A wheel spring on a dumper pushes up against a loose seat plate. Two lugs on the frame's side plate hold that seat down, one ahead of the spring and one behind.

Take the frame's outer face and the seat's underside as zero. The seat is 30 mm thick and is drawn down onto each lug by an M20 × 80 bolt, 81 mm out from the frame. At fitting, the seat starts 18 mm too high, and the bolts must already hold safely there.

With the wheel fully up the spring pushes with 66 kN, half on each lug. The wheel arm then comes up to 160 mm below the seat, so stay above that. A 12 mm bulkhead stands behind the frame plate in line with each lug. Four per machine, 160 a year.

This is a bracket loaded upward at 81 mm, so it should be deepest at the frame. I saw it from 120 × 40 mm flat bar in S355, square on top and with a 30° mitre below. That leaves an edge of 150 mm to weld to the frame and only 80 mm at the outer end, where there is little moment. It also stays within the 160 mm above the arm.

At the root, 33 kN × 81 mm = 2.7 kNm on 150 cm³, or 18 MPa. The bolt decides the thickness instead: 40 mm leaves 10 mm of steel on each side of an M20 thread.

The bolt reaches 50 mm into the lug when the seat is home, so the thread is 55 mm deep, with the tap drill a little deeper. With the seat 18 mm high, 32 mm still hold, which is 1.6 diameters.

The model, in OpenSCAD:

```openscad
// Spring lug. Flat bar, mitred below; its long edge is welded to the frame.
//
// Drawn about the middle of the bar's width, Z up: the frame's face is at x = -60, and the seat's underside at z = 115.

$fn = 96;
eps = 0.01;

PITCH = 2.5;  // M20
FRAME_X = 464;
BEAM_X = 480;
CHEEK_T = 20;
BEAM_GAP = 90;
BEAM_MID = BEAM_X + CHEEK_T + BEAM_GAP / 2;
SPRING_LUG = [120, 40];
SPRING_LUG_L = 115;
SPRING_LUG_MITRE = 30;
SPRING_LUG_THREAD = 55;

SHELF_REACH = BEAM_MID - FRAME_X;
SPRING_LUG_HOLE = SHELF_REACH - SPRING_LUG[0] / 2;

w = SPRING_LUG[0];
t = SPRING_LUG[1];
rise = w / 2 * tan(SPRING_LUG_MITRE);

// A hole along Z, open at the top.
module bore(d, x, z0, z1) {
    translate([x, 0, z0])
        cylinder(d = d, h = z1 - z0 + eps);
}

difference() {
    rotate([90, 0, 0])
        linear_extrude(height = t, center = true)
            polygon([[-w / 2, -rise], [w / 2, rise], [w / 2, SPRING_LUG_L], [-w / 2, SPRING_LUG_L]]);

    bore(20, SPRING_LUG_HOLE, SPRING_LUG_L - SPRING_LUG_THREAD, SPRING_LUG_L);
    bore(20 - PITCH, SPRING_LUG_HOLE, SPRING_LUG_L - SPRING_LUG_THREAD - 3 * PITCH, SPRING_LUG_L);
}
```
